The rear bearing of a servo motor locates the shaft, and its outer ring has to be held in the bracket. Datum is the bracket's front face, on the shaft's axis.

The bearing is 28 mm across and stands 0.2 mm proud of that face. Its outer ring's flat begins at 24.8 mm diameter; inside that is a seal, set back 0.3 mm, and the inner ring turns with the shaft. The bracket has three M2.5 threads at radius 17.3 mm, at 90°, 210° and 330°, and a round recess of 44 mm diameter to centre the part; the recess's floor is the front face, and its rim stands 1.2 mm in front of it.

In front of the bearing there are 3.2 mm to the potted winding, and screw heads have to fit in that too. The shaft can be pulled forward with 74 N. It is dry inside, at up to about 100 °C. Plan for 100,000 a year.

Three screws and 74 N make about 25 N a screw, so stiffness and head room decide, not strength. A flat plate of DC01 steel, 2.5 mm thick, stamped in a progressive die and zinc plated, does it. It leaves 0.7 mm to the winding.

Pan heads would not fit in that 0.7 mm. The holes are therefore countersunk to 5.6 mm at 90°, which leaves more than 1 mm of straight hole below the cone.

The bore is 24 mm. It covers the outer ring's whole flat and ends over the recessed seal without touching it. The ring is 33 mm outside, with three ears of 4.6 mm radius round the screws, blended in with 3 mm. The ears reach radius 21.9 mm, 0.1 mm inside the recess, so they centre the plate. It rests on the proud bearing, not on the bracket, and the screws' force goes into the ring.

The model, in CadQuery:

```python
"""Bearing retainer.

z = 0 is the side that rests on the bearing, 0.2 in front of the bracket's front face; z rises forward, toward the winding.
"""

import math
import cadquery as cq

CLEARANCE = {2: 2.4, 2.5: 2.9, 3: 3.4}
RETAINER_T, RETAINER_ID, RETAINER_OD, RETAINER_EAR_R, RETAINER_BLEND = 2.5, 24, 33, 4.6, 3
RETAINER_SCREW_R = 17.3
RETAINER_SCREW_ANGLE = 90
COUNTERSINK_D = 5.6


def polar(radius, degrees):
    return radius * math.cos(math.radians(degrees)), radius * math.sin(math.radians(degrees))


RETAINER_SCREWS = [polar(RETAINER_SCREW_R, RETAINER_SCREW_ANGLE + 120 * k) for k in range(3)]

ears = cq.Workplane("XY").pushPoints(RETAINER_SCREWS).circle(RETAINER_EAR_R).extrude(RETAINER_T)

retainer = (
    cq.Workplane("XY")
    .circle(RETAINER_OD / 2)
    .extrude(RETAINER_T)
    .union(ears)
    .edges("|Z")
    .fillet(RETAINER_BLEND)
    .faces(">Z")
    .workplane(origin=(0, 0, 0))
    .hole(RETAINER_ID)
    .pushPoints(RETAINER_SCREWS)
    .cskHole(CLEARANCE[2.5], COUNTERSINK_D, 90)
)

result = retainer
```
